The folded lid of an outdoor electrical box is open at its left and right. Close each side, so that rain drips off outside the box.

Datum: the inside corner between roof and front skirt; y runs rearward, depths run downward. The lid is 1.5 mm sheet, with inside bend radii of 1.5 mm. Its roof is level to y = 226.7, then falls at 24 degrees to the rear skirt's inner face at y = 331, where it is 46.5 mm down. The front skirt ends 20.5 mm down, the rear skirt 73.5 mm down.

The box's rim follows the roof 4 mm below it, with a foam seal between. Its side wall lies 2 mm inboard of the piece you design, and its rear wall's outer face is at y = 329. The lid swings up about its front edge. No load but handling. 600 a year.

The roof gives the upper edge, so what I choose is how far the piece hangs down. At 20.5 mm along the level part it ends in line with the front skirt and overlaps the box's rim by 16.5 mm, so water drips off well below the seal. Behind the ridge the lower edge follows the roof's slope, about 22 mm below it.

The last 10 mm at the rear go down to the rear skirt's full depth. Without that tab the skirt's corner would stand open below the side, with a loose edge to catch a sleeve.

It is flat 1.5 mm DC01, the lid's own thickness, so the thin seam welds evenly. The three upper corners have a 1.5 mm radius and nest in the lid's bends, which locates the piece for welding. Being flat, one blank serves both sides.

The model, in CadQuery:

```python
"""Lid end.

X runs rearward and Y upward; the inside corner between roof and front skirt lies at (331, 642.5).
"""

import math
import cadquery as cq

RAIL_Y = (-533, 332)
BOX_LUG_T = 6
SHEET_T = 1.5
BOX_Y = (RAIL_Y[1] + BOX_LUG_T, 660)
LID_TOP = 644
LID_RIDGE_Y = 558
LID_SLOPE = 24
LID_SKIRT = 22
LID_REAR_SKIRT = 28
LID_PLAY, LID_FRONT_PLAY = 2, 7
LID_Y = (BOX_Y[0] - LID_FRONT_PLAY - SHEET_T, BOX_Y[1] + LID_PLAY + SHEET_T)


def tan(degrees):
    return math.tan(math.radians(degrees))


LID_REAR_Z = LID_TOP - (LID_Y[1] - LID_RIDGE_Y) * tan(LID_SLOPE)

y0, y1, t = LID_Y[0] + SHEET_T, LID_Y[1] - SHEET_T, SHEET_T
ridge = LID_RIDGE_Y - t * tan(LID_SLOPE / 2)
rear = LID_TOP - t - (y1 - ridge) * tan(LID_SLOPE)
end = (
    cq.Workplane("XY")
    .polyline([
        (y0, LID_TOP - LID_SKIRT),
        (ridge - 4, LID_TOP - LID_SKIRT),
        (y1 - 10, rear - 18),
        (y1 - 10, LID_REAR_Z - LID_REAR_SKIRT),
        (y1, LID_REAR_Z - LID_REAR_SKIRT),
        (y1, rear),
        (ridge, LID_TOP - t),
        (y0, LID_TOP - t),
    ])
    .close()
    .extrude(t)
    .faces(">Y").edges("|Z").fillet(t)
    .edges(cq.selectors.NearestToPointSelector((y1, rear, t / 2))).fillet(t)
    .edges(cq.selectors.NearestToPointSelector((ridge - 4, LID_TOP - LID_SKIRT, t / 2))).fillet(5)
)

result = end
```
